A track drive bolts through the 3 mm steel side wall of a robot's hull, and the wall needs stiffening on its outside there. Take the drive's axis as datum: a 100 mm barrel comes through, with four M12 bolts on a 145 mm circle at 45 degrees, whose heads bear on this part, and a 170 mm flange clamps from inside. The wall's front edge, where a nose plate is welded, lies 106 mm ahead; a cross wall meets it inside 96 mm behind; its top is 130 mm up. The track pulls rearward with 3.9 kN, 165 mm outside the wall, and it runs 50 mm away. Forty a year, in sand.

The pull makes a moment of 0.64 kN m. The bolts stand 102 mm apart along the wall, in two pairs, so each pulls with about 3.1 kN on sheet that would dish under its head.

I weld on a 6 mm plate of S235, which makes 9 mm under the heads. Its length matters more than its thickness: at 208 mm it reaches 104 mm each way, to within 2 mm of the wall's front edge and 8 mm past the line of the cross wall. The moment then goes into those two members and not into free sheet. The height of 190 mm covers the inner flange with 10 mm to spare.

The bore is 100.4 mm and the bolt holes 13.5, as laser-cut. Corners are rounded to 30 mm, so the weld runs round without a sharp end where a crack could start.

The model, in FreeCAD:

```python
"""Drive doubler."""

import math
import FreeCAD as App
import Part
from FreeCAD import Vector

DOUBLER_T = 6
CLEAR = {3: 3.4, 4: 4.5, 5: 5.5, 6: 6.6, 8: 9, 10: 11, 12: 13.5}
HOUSING_D = 100
DRIVE_PCD = 145


def polar(length, degrees):
    return length * math.cos(math.radians(degrees)), length * math.sin(math.radians(degrees))


def circle_of(d, count, first=0):
    return [polar(d / 2, first + 360 * k / count) for k in range(count)]


def centred(width, height, t, r=3):
    """A plate centred on the origin in the XZ plane, its corners rounded."""
    plate = Part.makeBox(width, t, height, Vector(-width / 2, -t / 2, -height / 2))
    corners = [e for e in plate.Edges if e.BoundBox.YLength > t / 2]
    return plate.makeFillet(r, corners)


def drive_holes():
    return [(0, 0, HOUSING_D + 0.4), *[(u, v, CLEAR[12]) for u, v in circle_of(DRIVE_PCD, 4, 45)]]


t = DOUBLER_T
holes = drive_holes()

part = centred(208, 190, t, 30)
for u, v, d in holes:
    part = part.cut(Part.makeCylinder(d / 2, t + 2, Vector(u, -t / 2 - 1, v), Vector(0, 1, 0)))

result = part
Part.show(result)
```
